- Passes torque from a driven gear to the big gear on an indexing table's camshaft, 209 rpm, starting and stopping at every step.
- Datum: inner face of the first bearing, plus toward the drive.
- Two 6204 bearings (20 mm bore): 0 to 14 mm and 54 to 68 mm.
- Driven gear, bore 19.98 mm with a 6 mm keyway: 34 to 52 mm.
- Loose rings on the shaft place that gear between the bearings: a spacer from 14 to 34 mm and a washer from 52 to 54 mm.
- Camshaft gear: module 2, 58 teeth, shift -0.3, 20°, at 72 mm centre distance, from -34 to -9 mm. The housing has no bearing seat beyond it.
- That end goes in through an opening of 40 mm.
- Torque: 28 N m running, about 60 N m at the motor's peak.
- In oil. 400 a year.

A centre distance of 72 mm against 58 teeth leaves 14 teeth for the pinion. Its tip is only 33.2 mm, too small for a separate hub on a 20 mm shaft, so pinion and shaft are one piece. Fourteen teeth would be undercut, and a shift of +0.3 avoids that and matches the big gear.

The pinion hangs outside the bearings. At 60 N m the mesh pushes with about 4.6 kN, 28.5 mm from the middle of the first bearing, which bends the 20 mm shaft by some 165 N/mm². Case-hardened 16MnCr5 takes that and gives hard teeth.

Behind the pinion, the shoulder is 24 mm. That is just under the tooth roots at 24.2 mm, so the hob can run out over it. The teeth are 28 mm long and overlap the gear at both ends.

The shaft is turned with centre holes at both ends and ground between them after hardening. One diameter of 20.01 mm serves bearings and gear. The key seat has 0.2 mm root radii against cracks. A standard 6 mm key, whose edges are chamfered only 0.25 to 0.4 mm, allows 0.25 mm at most: on roots of 0.5 mm it would ride up to 0.25 mm too high.

CAD program (build123d, mm):

```python
"""Countershaft. It lies along z, plus toward the drive; the brief's datum is at z = 149."""

import math
from build123d import *

CAM_MODULE = 2
PINION_TEETH = 14
PINION_SHIFT = 0.3
PINION = (CAM_MODULE, PINION_TEETH, PINION_SHIFT)
PRESSURE_ANGLE, BACKLASH = 20, 0.08
SEAT = 0.01
BREAK = 0.3
LEAD_IN = (0.5, 1.5)
UNDERCUT, UNDERCUT_SIZES = "undercut", (2.5, 0.3, 0.6, 15)  # DIN 509 E0.6x0.3: width, depth, radius, run-out angle
CENTRE_A25 = (2.5, 5.3, 4.6)
BALL_BEARING = (20, 47, 14)
BEARING_X = (149, 203)
SHAFT_D = BALL_BEARING[0]
SHOULDER_D = 24
PINION_X = (114, 142)
COUNTER_GEAR_X = (183, 201)
COUNTER_END_X = BEARING_X[1] + BALL_BEARING[2]
COUNTER_KEY = (6, 6, 16)
KEYWAY, KEYWAY_R = {5: (3, 2.3, 0.4), 6: (3.5, 2.8, 0.4), 8: (4, 3.3, 0.4)}, 0.2  # depth in shaft and hub, the key's chamfer; roots in hardened steel, 0.25 at most to clear the key
COUNTER_KEY_X = sum(COUNTER_GEAR_X) / 2


def polar(r, angle):
    return r * math.cos(math.radians(angle)), r * math.sin(math.radians(angle))


FLIP = Rot(0, 180, 0)


def half_section(*points):
    """A closed outline of (radius, z) or (radius, z, fillet), to be revolved about z."""
    with BuildSketch(Plane.XZ) as sketch:
        Polygon(*[point[:2] for point in points], align=None)
        for r, z, radius in [point for point in points if len(point) == 3]:
            fillet(sketch.vertices().sort_by_distance((r, z))[0], radius)
    return sketch.sketch


def turned(*corners):
    """The outline of a turned piece from its square corners, anticlockwise: (radius, z, how the corner is finished).
    A size chamfers an outside corner and rounds an inside one, a pair of sizes is a lead-in, and UNDERCUT relieves a ground seat."""
    points = []
    for before, (r, z, how), after in zip(corners[-1:] + corners[:-1], corners, corners[1:] + corners[:1]):
        back, on = (Vector(other[0] - r, other[1] - z).normalized() for other in (before, after))
        across, along = round(back.X + on.X), round(back.Y + on.Y)
        if how == UNDERCUT:
            width, depth, radius, angle = UNDERCUT_SIZES
            floor = r - across * depth
            new = [(r, z + along * width), (floor, z + along * (width - depth / math.tan(math.radians(angle)))), (floor, z, radius)]
        elif not how:
            new = [(r, z)]
        elif back.cross(on).Z > 0:
            new = [(r, z, how)]
        else:
            wide, long = how if isinstance(how, tuple) else (how, how)
            new = [(r, z + along * long), (r + across * wide, z)]
        points += [point for point in (new if abs(back.Y) > abs(back.X) else new[::-1]) if not points or math.dist(point[:2], points[-1][:2]) > 1e-6]
    return points


def turned_shaft(start, *steps):
    """The outline of a stepped shaft. A step is (diameter, finish of its first corner, up to z, finish of its last corner)."""
    corners, z = [(0, start, 0)], start
    for d, first, end, last in steps:
        corners += [(d / 2, z, first), (d / 2, end, last)]
        z = end
    return turned(*corners, (0, z, 0))


def drilled(d, depth, lead=0):
    """The room of a blind hole that goes down from z = 0 and ends in the drill's point."""
    mouth = [(d / 2, -lead), (d / 2 + lead, 0)] if lead else [(d / 2, 0)]
    with BuildPart() as hole:
        revolve(half_section((0, 0), (0, -depth - 0.3 * d), (d / 2, -depth), *mouth), Axis.Z)
    return hole.part


def centre_hole(d, mouth, depth):
    """The room of a centre hole of 60 degrees that goes down from z = 0."""
    with BuildPart() as hole:
        add(drilled(d, depth))
        Cone(d / 2, mouth / 2, (mouth - d) / 2 / math.tan(math.radians(30)), align=(Align.CENTER, Align.CENTER, Align.MAX))
    return hole.part


def ends(start, end):
    """The two ends of a shaft, each with its z pointing out."""
    return Pos(0, 0, start) * FLIP, Pos(0, 0, end)


def key_seat(key, d, middle, root=0):
    """The room of a milled key seat on the +x side of a shaft."""
    width, height, length = key
    with BuildPart() as seat:
        with BuildSketch(Plane.YZ.offset(d / 2 - KEYWAY[width][0])):
            with Locations((0, middle)):
                SlotOverall(length, width, rotation=90)
        extrude(amount=height)
        if root:
            fillet(seat.edges().group_by(Axis.X)[0], root)
    return seat.part


def tip_diameter(module, teeth, shift=0):
    return module * (teeth + 2 + 2 * shift)


def tooth_gaps(start, end, module, teeth, shift=0, angle=PRESSURE_ANGLE, backlash=BACKLASH):
    """The rooms that a hob cuts between involute teeth, one of which stands on +x."""
    pressure, pitch_r = math.radians(angle), module * teeth / 2
    base_r, root_r, outer_r = pitch_r * math.cos(pressure), pitch_r + module * (shift - 1.25), pitch_r + module * (shift + 1.1)
    thickness = module * (math.pi / 2 + 2 * shift * math.tan(pressure)) - backlash

    def half_gap(r):
        roll = math.acos(min(base_r / r, 1))
        return 180 / teeth - math.degrees(thickness / 2 / pitch_r + math.tan(pressure) - pressure - math.tan(roll) + roll)

    start_r = max(base_r, root_r)
    radii = [start_r + (outer_r - start_r) * (k / 5) ** 1.5 for k in range(6)]
    with BuildPart() as gap:
        with BuildSketch(Plane.XY.offset(start)):
            with BuildLine():
                for side in (-1, 1):
                    Spline([polar(r, side * half_gap(r)) for r in radii])
                    if root_r < base_r:
                        Line(polar(root_r, side * half_gap(root_r)), polar(base_r, side * half_gap(root_r)))
                for r in (root_r, outer_r):
                    CenterArc((0, 0), r, -half_gap(r), 2 * half_gap(r))
            make_face()
        extrude(amount=end - start)
    return [Rot(0, 0, 360 * (k + 0.5) / teeth) * gap.part for k in range(teeth)]


def countershaft_outline():
    return turned_shaft(PINION_X[0], (tip_diameter(*PINION), 0.5, PINION_X[1], 0.5), (SHOULDER_D, 0.8, BEARING_X[0], BREAK),
                        (SHAFT_D + SEAT, UNDERCUT, COUNTER_END_X, LEAD_IN))


with BuildPart() as shaft:
    revolve(half_section(*countershaft_outline()), Axis.Z)
    add(tooth_gaps(PINION_X[0], BEARING_X[0], *PINION), mode=Mode.SUBTRACT)
    add(key_seat(COUNTER_KEY, SHAFT_D, COUNTER_KEY_X, KEYWAY_R), mode=Mode.SUBTRACT)
    with Locations(ends(PINION_X[0], COUNTER_END_X)):
        add(centre_hole(*CENTRE_A25), mode=Mode.SUBTRACT)

result = shaft.part
```
